- Covers the top of an insulating cylinder that holds a live 12 kV switching tube. It keeps falling objects out and lets warm air escape; each pole gives off about 20 W.
- Cylinder: 147 mm outside, 132 mm bore at its flat top edge (z = 0).
- On its front a rib 26 mm wide runs up to the top and stands out to 85 mm from the axis.
- Two catches, left and right, stand 1.3 mm proud and are 8 mm wide. Their flat undersides are at z = -13.
- Live metal inside ends at z = -20.5.
- Room: 79 mm above the edge; neighbouring cylinders stand 210 mm apart.
- It must come off by hand for access to the screws inside.
- Surrounding air up to 40 °C, indoors.
- 6,000 a year.

Air has to leave, but nothing may drop in, so the lid is raised above the rim on four posts. Between them are four openings, each about 52 mm long and 6.8 mm high, or some 1,400 mm² together. The lid overhangs them by 6 mm.

The cap is moulded in flame-retardant polycarbonate: it insulates, and it is tough enough for clips that are opened again for service. At 6,000 a year a mould with two slides pays. The slides form rim, vents and clip windows, so that the cap needs no second operation.

An inner lip rests on the cylinder's edge and sets the height. The rim reaches only 7 mm down, but two tongues 20 mm wide reach 18 mm, far enough for their windows to snap over the catches. The windows are 13 mm wide for catches of 8 mm.

A notch of 28 mm straddles the 26 mm rib, and so also fixes which way round the cap sits. Rim and lid are about 2.5 mm thick.

The model, in OpenSCAD:

```openscad
// Pole cap.

$fn = 180;

TUBE_R = 73.5;
BORE_R = 65;
TUBE_TOP = 561;
RIB_W = 26;
CAP_Z = 554;
CAP_RIM_Z = 563;
CAP_LID_Z = 571;
CAP_R = 78;
CAP_WALL = 2.5;
CLIP_W = 20;
CLIP_Z = 543;
CLIP_PROUD = 0.5;
LUG_Z = 548;
VENT_R = 72;
VENT_Y = 47;
VENT_POST = 1.5;
CAP_FILLET = 0.7;

inner = TUBE_R + 0.3;
outer = inner + CAP_WALL;
post = VENT_R - VENT_POST + 0.2;

// Heights above the tube's top
clip = CLIP_Z - TUBE_TOP;
skirt = CAP_Z - TUBE_TOP;
lug = LUG_Z - TUBE_TOP;
rim = CAP_RIM_Z - TUBE_TOP;
lid = CAP_LID_Z - TUBE_TOP;

arc_steps = 8;
small_fn = 48;
eps = 0.01;

function unit(v) = v / norm(v);
function xy(p) = [p[0], p[1]];

// Points of the arc of radius r that rounds corner p between a and b.
function arc(a, p, b, r) =
    let (
        u = unit(a - p),
        v = unit(b - p),
        half = acos(u * v) / 2,
        c = p + unit(u + v) * r / sin(half),
        s = p + u * r / tan(half) - c,
        e = p + v * r / tan(half) - c,
        start = atan2(s[1], s[0]),
        sweep = (atan2(e[1], e[0]) - start + 540) % 360 - 180
    )
    [for (i = [0 : arc_steps])
        let (t = start + sweep * i / arc_steps)
        c + r * [cos(t), sin(t)]];

// A polygon of [x, y, corner radius] points.
module outline(points) {
    n = len(points);
    polygon([
        for (i = [0 : n - 1])
            let (p = points[i])
            each (p[2] == 0
                ? [xy(p)]
                : arc(xy(points[(i + n - 1) % n]), xy(p), xy(points[(i + 1) % n]), p[2]))
    ]);
}

module field(x0, x1, y0, y1, corner) {
    translate([min(x0, x1), min(y0, y1)])
        offset(r = corner, $fn = small_fn)
            offset(delta = -corner)
                square([abs(x1 - x0), abs(y1 - y0)]);
}

module rounded_box(size, r) {
    hull()
        for (x = [r, size[0] - r], y = [r, size[1] - r], z = [r, size[2] - r])
            translate([x, y, z])
                sphere(r, $fn = small_fn);
}

module hollow_section() {
    outline([
        [-eps, lid, 0],
        [post - 0.2, lid, CAP_FILLET],
        [post, 0, CAP_FILLET],
        [inner, 0, CAP_FILLET],
        [inner + 0.3, clip, 0],
        [inner + 0.3, clip - eps, 0],
        [-eps, clip - eps, 0]
    ]);
}

module cap_section() {
    outline([
        [0, clip, 0],
        [outer, clip, 0],
        [outer, rim, CAP_FILLET],
        [VENT_R, rim + 0.3, CAP_FILLET],
        [VENT_R, lid, CAP_FILLET],
        [CAP_R, lid + 0.3, 0],
        [CAP_R, lid + CAP_WALL, 1.8],
        [0, lid + CAP_WALL, 0]
    ]);
}

// The notch that straddles the cylinder's rib.
module rib_notch() {
    w = RIB_W / 2 + 1;
    top_w = w + skirt * tan(2);
    translate([BORE_R, 0, 0])
        rotate([90, 0, 90])
            linear_extrude(CAP_R + 1 - BORE_R)
                outline([
                    [-w, clip - eps, 0],
                    [w, clip - eps, 0],
                    [w, skirt, 0],
                    [top_w, 0, CAP_FILLET],
                    [-top_w, 0, CAP_FILLET],
                    [-w, skirt, 0]
                ]);
}

// The proud, chamfered faces of the two clips.
module clips() {
    r = outer + CLIP_PROUD;
    root = outer - CAP_WALL / 2;
    top = rim - 0.3;
    intersection() {
        rotate_extrude()
            polygon([
                [root, clip], [r, clip], [r, top - 1.2], [r - 1.2, top], [root, top]
            ]);
        translate([-CLIP_W / 2, -CAP_R, clip - 1])
            cube([CLIP_W, 2 * CAP_R, rim - clip + 1]);
    }
}

module vents() {
    size = [CAP_R - CLIP_W / 2, CAP_R - VENT_Y, lid - rim - 1.2];
    for (a = [0, 1], b = [0, 1])
        mirror([a, 0, 0])
            mirror([0, b, 0])
                translate([CLIP_W / 2, VENT_Y, rim + 0.4])
                    rounded_box(size, CAP_FILLET);
}

// A rim that clips on the cylinder and a lid on four posts; the rim's lip rests on z = 0.
module cap() {
    difference() {
        union() {
            rotate_extrude()
                difference() {
                    cap_section();
                    hollow_section();
                }
            clips();
        }
        rib_notch();
        rotate([90, 0, 0])
            linear_extrude(2 * CAP_R, center = true) {
                for (s = [-1, 1])
                    field(s * CLIP_W / 2, 2 * s * CAP_R, 2 * clip, skirt, 2 * CAP_FILLET);
                field(-6.5, 6.5, lug - 0.1, lug + 7, 2 * CAP_FILLET);
            }
        vents();
    }
}

cap();
```
